Four of these hold the upper half of a mobile disinfection robot above its base plate.

1. Each stands between a 5 mm steel plate below and a 3 mm aluminium deck above, whose facing sides are 180 mm apart. Both have a 6.6 mm hole on the post's axis.
2. The four stand at the corners of a rectangle 300 mm wide and 280 mm long. The deck must lie level, as a laser scanner stands on it.
3. Halfway up, each passes through an 18 mm hole in a shelf without touching it.
4. Together they carry 35 kg, and a sideways push of 50 N that acts 760 mm above the deck.
5. The air is damp with disinfectant.
6. 1,200 are needed a year.

Level comes first: the four lengths must agree. Turning faces both ends square to the axis in the same job that drills and taps them, so the post is turned from 16 mm aluminium bar, which does not rust in the damp.

The 16 mm diameter leaves 1 mm all round in the shelf's hole and 5 mm of wall around an M6 thread. Strength does not decide it. A quarter of the push, 12.5 N on a 180 mm lever, gives 2,250 N mm; over 394 mm³ at the threaded end that is 6 MPa, even with the top taken as free. Weight and the push's tilting add less than 200 N along the post.

Each end has 15 mm of full thread, with the tap drill 3 mm deeper. A 16 mm screw then holds over 11 mm through the plate and 13 mm through the deck without touching bottom. Half-millimetre chamfers keep burrs off the faces.

The model, in build123d:

```python
"""Lower post."""

from build123d import *

LEAD_IN = 0.5
POST_D = 16
LOWER_POST_H = 180
POST_THREAD = 15
CUT = Mode.SUBTRACT
STANDING = (Align.CENTER, Align.CENTER, Align.MIN)
OVER = Rot(180, 0, 0)


def outline(points, plane=Plane.XZ):
    with BuildSketch(plane) as sketch:
        with BuildLine():
            Polyline(*points, close=True)
        make_face()
    return sketch.sketch


def rounds(d, z0, z1, at=((0, 0),), mode=Mode.ADD):
    with Locations(*[(x, y, z0) for x, y in at]):
        Cylinder(d / 2, z1 - z0, align=STANDING, mode=mode)


PITCH = {3: 0.5, 4: 0.7, 5: 0.8, 6: 1}


def tap_drill_depth(size, depth):
    return depth + 3 * PITCH[size]


def drilled(d, depth):
    """A blind hole along -z that ends in the drill's point."""
    with BuildPart() as hole:
        revolve(outline([(0, 0), (d / 2, 0), (d / 2, -depth), (0, -depth - 0.3 * d)]), Axis.Z)
    return hole.part


def tapped(size, depth):
    """A blind thread along -z, with its tap drill."""
    core = drilled(size - PITCH[size], tap_drill_depth(size, depth))
    with BuildPart() as hole:
        add(core)
        rounds(size, -depth, 0)
    return hole.part


d = POST_D
height = LOWER_POST_H
size = 6
depth = POST_THREAD

thread = tapped(size, depth)
with BuildPart() as piece:
    rounds(d, 0, height)
    chamfer(piece.edges().filter_by(GeomType.CIRCLE), LEAD_IN)
    with Locations(Pos(0, 0, height), OVER):
        add(thread, mode=CUT)

result = piece.part
```
